Inside a greased toy gearbox, this gear turns the drive through a right angle and passes it on to a parallel shaft, slowing it 2.67:1 on the way. It runs free on a fixed 2 mm pin above a seat; 5.32 mm above that seat lies the axis of a 12-tooth motor pinion, module 0.5, 7.25 mm over its tips and reaching inward to 7.05 mm from the pin. A 36-tooth gear of module 0.5, which it must drive 3:1, turns 11.95 mm away between 3.4 and 6.1 mm above the seat, and the next gear on the pin starts at about 9.4 mm. Torque reaches 8 N·mm and speed 3,600 rpm; 10,000 are needed each year.

A 12-tooth pinion and 2.67:1 ask for 32 face teeth. They stand on a disc 18 mm across and 1.5 mm thick, in a ring from 15.4 mm outward, so the pinion covers them fully.

The motor pinion's tooth roots pass 2.8 mm above the seat, so the crown's teeth are only 1.2 mm high and end at 2.7 mm. That also keeps them clear of the driven 36-tooth gear, which sweeps over this ring from 3.4 mm up. They taper from 1.2 mm wide at the root to 0.22 mm at the tip. So shallow a mesh can't spare axial play, but the tooth force presses the gear onto its seat and holds the depth.

The second mesh needs a 12-tooth spur pinion, moulded in one piece with the disc and reaching 6.6 mm, past the driven gear. Above it a plain hub continues to 9.1 mm and spaces the next gear. Acetal runs on the steel pin without a bush, in a 2.15 mm bore.

The model, in CadQuery:

```python
"""Crown gear."""

from math import acos, cos, degrees, pi, radians, sin, tan
import cadquery as cq

DRAFT = 1
LEAD_IN = 0.3
MODULE, PRESSURE_ANGLE, SHIFT, BACKLASH = 0.5, 20, 0.25, 0.1
CROWN_TEETH, CROWN_PINION_TEETH = 32, 12
GEAR_BORE = 2.15
END_PLAY = 0.15
CROWN_Z = -5.3
THIRD_Z = 4.1
CROWN_DISC_T, CROWN_PINION_L, CROWN_HUB_D = 1.5, 6.6, 4.4
CROWN_INNER_D, CROWN_OUTER_D, CROWN_TOOTH_H, CROWN_TOOTH_ROOT, CROWN_TOOTH_TIP = 15.4, 18, 1.2, 1.2, 0.22
CROWN_SEAT = 0.02


def polar(radius, angle):
    return radius * cos(radians(angle)), radius * sin(radians(angle))


def lean(height, angle=DRAFT):
    return height * tan(radians(angle))


def gear_outline(teeth, shift):
    """Involute teeth, one of them on +x."""
    alpha, pitch_r = radians(PRESSURE_ANGLE), MODULE * teeth / 2
    base_r, root_r, tip_r = pitch_r * cos(alpha), pitch_r + MODULE * (shift - 1.25), pitch_r + MODULE * (shift + 1)
    thickness = MODULE * (pi / 2 + 2 * shift * tan(alpha)) - BACKLASH / 2

    def half_angle(radius):
        roll = acos(min(base_r / radius, 1))
        return degrees(thickness / (2 * pitch_r) + tan(alpha) - alpha - tan(roll) + roll)

    step = 360 / teeth
    base, pitch, tip = half_angle(base_r), half_angle(pitch_r), half_angle(tip_r)
    outline = cq.Workplane("XY").moveTo(*polar(root_r, -base))
    for k in range(teeth):
        mid = k * step
        outline = (
            outline.lineTo(*polar(base_r, mid - base))
            .threePointArc(polar(pitch_r, mid - pitch), polar(tip_r, mid - tip))
            .threePointArc(polar(tip_r, mid), polar(tip_r, mid + tip))
            .threePointArc(polar(pitch_r, mid + pitch), polar(base_r, mid + base))
            .lineTo(*polar(root_r, mid + base))
            .threePointArc(polar(root_r, mid + step / 2), polar(root_r, mid + step - base))
        )
    return outline.close()


def make_crown_gear():
    length = THIRD_Z - (2 * END_PLAY - CROWN_SEAT) - CROWN_Z
    root, tip, top = CROWN_TOOTH_ROOT / 2, CROWN_TOOTH_TIP / 2, CROWN_DISC_T + CROWN_TOOTH_H
    tooth = (
        cq.Workplane("YZ")
        .workplane(offset=CROWN_INNER_D / 2)
        .polyline([(-root, CROWN_DISC_T), (root, CROWN_DISC_T), (tip, top), (-tip, top)])
        .close()
        .extrude(CROWN_OUTER_D - CROWN_INNER_D)
        .intersect(cq.Workplane("XY").circle(CROWN_OUTER_D / 2).extrude(length))
    )
    teeth = (
        cq.Workplane("XY")
        .polarArray(0, 0, 360, CROWN_TEETH)
        .eachpoint(lambda loc: tooth.val().moved(loc))
    )
    pinion = gear_outline(CROWN_PINION_TEETH, SHIFT).extrude(CROWN_PINION_L)
    hub = cq.Workplane(obj=cq.Solid.makeCone(CROWN_HUB_D / 2 + lean(length), CROWN_HUB_D / 2, length))
    return (
        cq.Workplane("XY")
        .circle(CROWN_OUTER_D / 2)
        .extrude(CROWN_DISC_T)
        .union(teeth)
        .union(pinion)
        .union(hub)
        .faces("<Z")
        .workplane(origin=(0, 0, 0))
        .cskHole(GEAR_BORE, GEAR_BORE + 2 * LEAD_IN, 90)
    )


result = make_crown_gear()
```
